- Hinge pin for one arm of a swinging handle on an underwater robot; pushed in from outside, without tools, and it must stay in. 60,000 a year.
- Datum: inner shoulder of the lid's bore, distances outward.
- Lid: bore 9.4 mm in diameter, from 0 to 4.7, but closed all round only up to 1.6; beyond that, the side that the arm pulls towards is cut away for the arm's stop. Behind the shoulder it opens to 12.4.
- Arm: turns on the pin between 5.2 and 20.3; bore 10.65 mm, a little wider outside.
- Swing: 140°, free and light, in sandy, chlorinated water.
- Load: 45 N across the pin, half of a flooded robot's lift.

A pin that snaps in saves a screw and its access from behind, and acetal is springy enough for it and slides well when wet.

The inner end is 9 mm across, hollow, and slit for 17 mm. Two barbs, 10.2 mm over all and cut flat to 7.8 across, close by 0.66 mm a side before their corners pass the 9.4 bore, a strain of about 2 %, and spring out behind the shoulder. Their backs are square, so a pull does not release them.

Outside the lid the pin steps up to 10.4 mm. The arm turns on that step with at least 0.25 mm of play for sand, and the step keeps the pin from going in too far. A 14.5 mm cap holds the arm with 0.3 mm to spare.

The arm pulls towards the bore's open side, where the wall ends at 1.6, so the 45 N act about 11 mm from their support: 0.5 N m. Even if the two legs bend singly, that is about 36 MPa, a little over half of acetal's yield stress.

The mould parts through the axis; one side core forms bore and slit.

The part in CadQuery (millimetres):

```python
"""Pivot pin. z runs outward along its axis; the lid's inner shoulder, the brief's datum, lies at z = 94."""

import math
import cadquery as cq

SIDES = (-1, 1)

PIVOT_D = 10.4
PIN_D = 9
BARB = 0.6
BARB_L = 4
PIVOT_Y = 98.7
PIVOT_CATCH = 94
PIVOT_CAP_Y = 114.6
PIVOT_CAP_D = 14.5

cap_d = PIVOT_CAP_D
cap_y = PIVOT_CAP_Y
catch = PIVOT_CATCH
dome_h = 0.5

r, tip, top = PIN_D / 2, catch - 0.15 - BARB_L, cap_y + 2.2

# The cap's top rises gently to a flat crown; both of its corners are rounded.
rise = math.atan2(dome_h, cap_d / 2 - cap_d / 8)
rim = 0.8 * math.tan((math.pi / 2 - rise) / 2)  # from the corner to the ends of its arc
crown = 0.48 * cap_d / 8

pin = (
    cq.Workplane("XZ")
    .moveTo(2.9, tip)
    .lineTo(r - 0.5, tip)
    .lineTo(r + BARB, catch - 0.9)
    .lineTo(r + BARB, catch - 0.15)
    .lineTo(r, catch - 0.15)
    .lineTo(r, PIVOT_Y + 0.2)
    .lineTo(PIVOT_D / 2, PIVOT_Y + 0.9)
    .lineTo(PIVOT_D / 2, cap_y)
    .lineTo(cap_d / 2, cap_y + cap_d / 60)
    .lineTo(cap_d / 2, top - rim)
    .tangentArcPoint(
        (cap_d / 2 - rim * math.cos(rise), top + rim * math.sin(rise)), relative=False
    )
    .lineTo(cap_d / 8 + crown * math.cos(rise), top + dome_h - crown * math.sin(rise))
    .tangentArcPoint((cap_d / 8 - crown, top + dome_h), relative=False)
    .lineTo(0, top + dome_h)
    .lineTo(0, cap_y)
    .lineTo(2.5, cap_y)
    .close()
    .revolve(360, (0, 0, 0), (0, 1, 0))
)

# The slot between the two legs, narrowing upward
slot = cq.Workplane("XY", origin=(0, 0, tip)).rect(2.4, 14).extrude(17, taper=1)

# Flats on the barb's sides
flats = (
    cq.Workplane("XY", origin=(0, 0, tip))
    .pushPoints([(0, s * (3.9 + 7) / 2) for s in SIDES])
    .rect(14, 7 - 3.9)
    .extrude(5)
)

result = pin.cut(slot).cut(flats)
```
